- Lower half of the hand-held housing of a car-charging adapter; it ties two plug noses together.
- Datum: middle of the body's axis, x lengthwise, z up. The upper half meets it at z 0, with outline radius 29.5, length 89.
- Upper half's sealant grooves: y ±27.6, 1.8 wide, 2.2 deep, 79 long. Its four 7 mm bosses at x ±17, y ±20 end at z -3.5, bored for 2.9 x 19 thread-forming screws.
- Nose flanges: radius 27.35, from 39.5 to 41.5 either way along x, with crush ribs to 27.55. Behind each flange, from 38 to 39.5, a bead of sealant round the nose's foot, radius 25.8, fills the channel and seals the nose to both halves. Nose backs and the rims of the contact retainers lie at x ±38 and push inward.
- Noses leave through the ends: at +x radius 25.8; at -x a chin of radius 20, lowest at z -20, running into sides of radius 23.
- Loads: 100 N along x, 22 N·m bending.
- Outdoors, -30 to +50 °C, IP54. A rating label needs 40 mm of length.
- 20,000 a year.

The shell must grip two flanges without play and keep water out, at a volume that pays for a mould. I mould it in PA6-GF30 V0, pulled straight up and down.

Each nose's foot, from its back to the front of its flange, drops into a channel with 0.3 mm of play on both sides. The channel's faces lean in by 0.65 degrees, so the play is gone 26 mm down and the foot wedges. A rib 1.5 mm thick behind each channel backs the contact retainer.

The walls are 2.5 mm, or 2 mm round the channels, and the rim 3 mm, to carry a tongue 1.5 wide and 1 high. In the 2.2 mm groove the tongue leaves 1.2 mm for sealant.

Four 9 mm towers meet the upper bosses. The screws enter from below through 6 mm wells and bear on 2.5 mm floors. A recess 5.7 across and 0.8 deep on each tower squeezes a 4 x 1 O-ring by 20%, so water in a well stays there. The label lies in a recess 0.3 deep.

The part in CadQuery (millimetres):

```python
"""Lower shell."""

import cadquery as cq
from math import copysign, cos, radians, sin, tan

BODY_L, BODY_R = 89, 29.5
WALL, DRAFT, CORE_DRAFT, BLEND = 2.5, 1, 0.5, 0.5
FIT, CHANNEL_PLAY, CHANNEL_DRAFT = 0.15, 0.3, 0.65  # each half of a channel narrows until it wedges the nose's foot
RIB_T, RIB_H, RIM_Y, CHANNEL_WALL = 1.5, 5.5, 26.5, 2  # a rib behind each nose backs its retainer
WINDOW_W, WINDOW_H = 30, 15.5  # the wires' way through the rib at the car end
SEAM_Y = 27.6
TONGUE_L = 75
TONGUE_W = 1.5
TONGUE_H = 1
CLEAR_D = 3.2
WELL_D, SHELL_SCREWS = 6, [(x, y) for x in (-17, 17) for y in (-20, 20)]
TOWER_D = 9
BOSS_Z = -3.5
SCREW_GLAND_D = 5.7
SCREW_GLAND = 0.8
HEAD_Z = BOSS_Z - SCREW_GLAND - WALL
LABEL_L, LABEL_Y, LABEL_Z, LABEL_DEPTH = 40, 25, -2, 0.3
FOOT = 3.7
NOSE_X = 38
FLANGE_Z = 3.5
CAR_BOTTOM = 17
CAR_DROP = 3
CAR_ARCS = [(20, 40), (23, 65)]  # radius and angle of chin and side


def dee(inset, x0=-BODY_L / 2, x1=BODY_L / 2):
    """The body's form, round below the parting, drawn in by inset."""
    return cq.Workplane("YZ", origin=(x0, 0, 0)).circle(BODY_R - inset).extrude(x1 - x0)


def shield(inset, x0, x1):
    """The car nose's form up to its shoulders, drawn in by inset."""
    (chin_r, chin_angle), (side_r, side_angle) = CAR_ARCS
    low = chin_angle - 90
    centre_x = (chin_r - side_r) * cos(radians(low))
    centre_y = chin_r - CAR_BOTTOM + (chin_r - side_r) * sin(radians(low))

    def flank(angle, hand):
        a = radians(angle)
        return hand * (centre_x + (side_r - inset) * cos(a)), centre_y + (side_r - inset) * sin(a)

    middle, high = low + side_angle / 2, low + side_angle
    return (
        cq.Workplane("YZ", origin=(x0, 0, -CAR_DROP))
        .moveTo(*flank(high, -1))
        .threePointArc(flank(middle, -1), flank(low, -1))
        .threePointArc((0, inset - CAR_BOTTOM), flank(low, 1))
        .threePointArc(flank(middle, 1), flank(high, 1))
        .close()
        .extrude(x1 - x0)
    )


def drafted(points, length, width, start, draft=CORE_DRAFT):
    """Rectangular blocks, of the given size at start, widening by draft down to the body's bottom."""
    height = start + BODY_R
    spread = 2 * height * tan(radians(draft))
    return (
        cq.Workplane("XY", origin=(0, 0, -BODY_R))
        .pushPoints(points)
        .rect(length + spread, width + spread)
        .extrude(height, taper=draft)
    )


def posts(points, d, start, end, draft=CORE_DRAFT):
    """Round bosses or cores, of diameter d at start, narrowing by draft on the way down to end."""
    height = start - end
    end_r = d / 2 - height * tan(radians(draft))
    cones = [
        cq.Solid.makeCone(d / 2, end_r, height, cq.Vector(x, y, start), cq.Vector(0, 0, -1))
        for x, y in points
    ]
    return cq.Workplane(obj=cq.Compound.makeCompound(cones))


def bay(inset, x0=-BODY_L / 2, x1=BODY_L / 2, draft=DRAFT):
    """The lower half of the body's form, its ends drafted from the parting."""
    high = BODY_R + 1
    lean = high * tan(radians(draft))
    return (
        cq.Workplane("XZ")
        .polyline([(x0, 0), (x1, 0), (x1 - lean, -high), (x0 + lean, -high)])
        .close()
        .extrude(high, both=True)
        .intersect(dee(inset, x0 - 1, x1 + 1))
    )


def outer_form():
    return bay(0).edges("<Z").fillet(BLEND)


def channel():
    """The room for the Type 2 nose's flange, between a rib and the end wall."""
    return bay(CHANNEL_WALL, NOSE_X - CHANNEL_PLAY, NOSE_X + FLANGE_Z + CHANNEL_PLAY, CHANNEL_DRAFT)


def gap(width, height, x0=-BODY_L / 2, x1=BODY_L / 2):
    """An opening that narrows away from the parting."""
    low = width / 2 - height * tan(radians(DRAFT))
    return (
        cq.Workplane("YZ", origin=(x0, 0, 0))
        .polyline([(-width / 2, 0), (-low, -height), (low, -height), (width / 2, 0)])
        .close()
        .extrude(x1 - x0)
    )


def half_shell():
    """A trough with thick rims, and at each end a channel for a nose."""
    rib = NOSE_X - CHANNEL_PLAY - RIB_T
    room = bay(WALL, -rib, rib).intersect(gap(2 * RIM_Y, BODY_R))
    return (
        outer_form()
        .cut(room)
        .cut(channel())
        .cut(channel().rotate((0, 0, 0), (0, 0, 1), 180))
        .cut(dee(WALL + RIB_H, 0, NOSE_X))
        .cut(gap(WINDOW_W, WINDOW_H, -NOSE_X, 0))
        .cut(dee(FOOT - FIT, NOSE_X, BODY_L))
        .cut(shield(-FIT, -BODY_L, -NOSE_X))
    )


def screw_bosses(d):
    """The four bosses of a shell, each tied to the side wall by a rib."""
    ribs = [(x, y + copysign(d / 2 + 2, y)) for x, y in SHELL_SCREWS]
    return (
        posts(SHELL_SCREWS, d, BOSS_Z, -BODY_R, -CORE_DRAFT)
        .union(drafted(ribs, RIB_T, 5, BOSS_Z - 1))
        .intersect(dee(WALL - 1))
    )


def seam(width, length, height):
    return (
        cq.Workplane("XY")
        .pushPoints([(0, -SEAM_Y), (0, SEAM_Y)])
        .rect(length, width)
        .extrude(height, taper=CORE_DRAFT)
    )


def lower_recesses():
    """The screw wells, and the recess for the rating label on the far side."""
    return (
        drafted([(0, BODY_R)], LABEL_L, 2 * (BODY_R - LABEL_Y), LABEL_Z, DRAFT)
        .cut(dee(LABEL_DEPTH))
        .union(posts(SHELL_SCREWS, WELL_D, HEAD_Z, -BODY_R, -CORE_DRAFT))
    )


screw_holes = (
    cq.Workplane("XY", origin=(0, 0, HEAD_Z))
    .pushPoints(SHELL_SCREWS)
    .circle(CLEAR_D / 2)
    .extrude(BOSS_Z - HEAD_Z)
)

result = (
    half_shell()
    .union(seam(TONGUE_W, TONGUE_L, TONGUE_H))
    .union(screw_bosses(TOWER_D))
    .cut(lower_recesses())
    .cut(screw_holes)
    .cut(posts(SHELL_SCREWS, SCREW_GLAND_D, BOSS_Z, BOSS_Z - SCREW_GLAND))
)
```
